- Closes a force sensor's pocket on the outer face of a robot's foot and holds the lead, so that a tug doesn't reach the sensor.
- Datum: the sole's edge on that face, at the middle of the pocket; y up.
- The pocket opens there, 7 mm wide and 3 mm high from the sole.
- Two 1.2 mm wires come out one above the other, 2.5 mm high together, and turn along the face, toward the front at the heels and toward the rear at the toes.
- M2 threads in the foot at x ±3.5, y 5.5, 5 mm deep.
- Loads: hand tugs on the lead, and scuffs.
- Eight pieces a year.

One shape has to serve leads that leave either way, so the rebate for the wires runs the full 12 mm width. It is 3 mm high, to match the opening, and 1 mm deep. The wires are 1.2 mm thick, so the screws squeeze them by 0.2 mm and hold them.

Acetal is kinder to the insulation than a metal edge and mills cleanly. Eight pieces a year don't pay for a mould. Outline, rebate and holes are cut from the side that lies on the foot; then the outside is faced.

The cover is 4 mm thick, which leaves 3 mm over the wires, and 9 mm high, which leaves 2.3 mm above the screw holes. These are 2.4 mm, plain clearance for M2, and an 8 mm screw reaches 4 mm into the foot. The two upper corners have a 1 mm radius.

The model, in build123d:

```python
"""Sensor cover. z = 0 lies on the foot's outer face, and y runs up from the sole. The lead may leave at either end."""

from collections import namedtuple
from build123d import *

Thread = namedtuple("Thread", "d pitch clear sink key")  # major diameter, pitch, clearance hole, ISO 10642 head, its key
M2 = Thread(2, 0.4, 2.4, 4.48, 1.3)
PAD_L = 12
ROOM_DEPTH = 3
COVER_H, COVER_T, COVER_CORNER = 9, 4, 1  # a cover on the foot's outer face shuts each pocket and grips its lead
COVER_PITCH = 7
COVER_SCREW_Z = 5.5
COVER_WAY, COVER_GRIP = ROOM_DEPTH, 1  # the rebate for the lead, high and deep


def outline(corners):
    """A closed outline through corners (x, y, radius)."""
    with BuildSketch() as sketch:
        Polygon(*[c[:2] for c in corners], align=None)
        for x, y, radius in corners:
            if radius:
                fillet(sketch.vertices().sort_by_distance((x, y, 0))[0], radius)
    return sketch.sketch


def strip(width, low, high, low_radius, high_radius):
    """Corners of a plate that runs along y."""
    return [(-width / 2, low, low_radius), (width / 2, low, low_radius), (width / 2, high, high_radius), (-width / 2, high, high_radius)]


COVER_HOLES = [(k * COVER_PITCH / 2, COVER_SCREW_Z) for k in (-1, 1)]

with BuildPart() as cover:
    extrude(outline(strip(PAD_L, 0, COVER_H, 0, COVER_CORNER)), amount=COVER_T)
    Box(PAD_L, COVER_WAY, COVER_GRIP, align=(Align.CENTER, Align.MIN, Align.MIN), mode=Mode.SUBTRACT)
    with Locations(*COVER_HOLES):
        Hole(M2.clear / 2)

result = cover.part
```
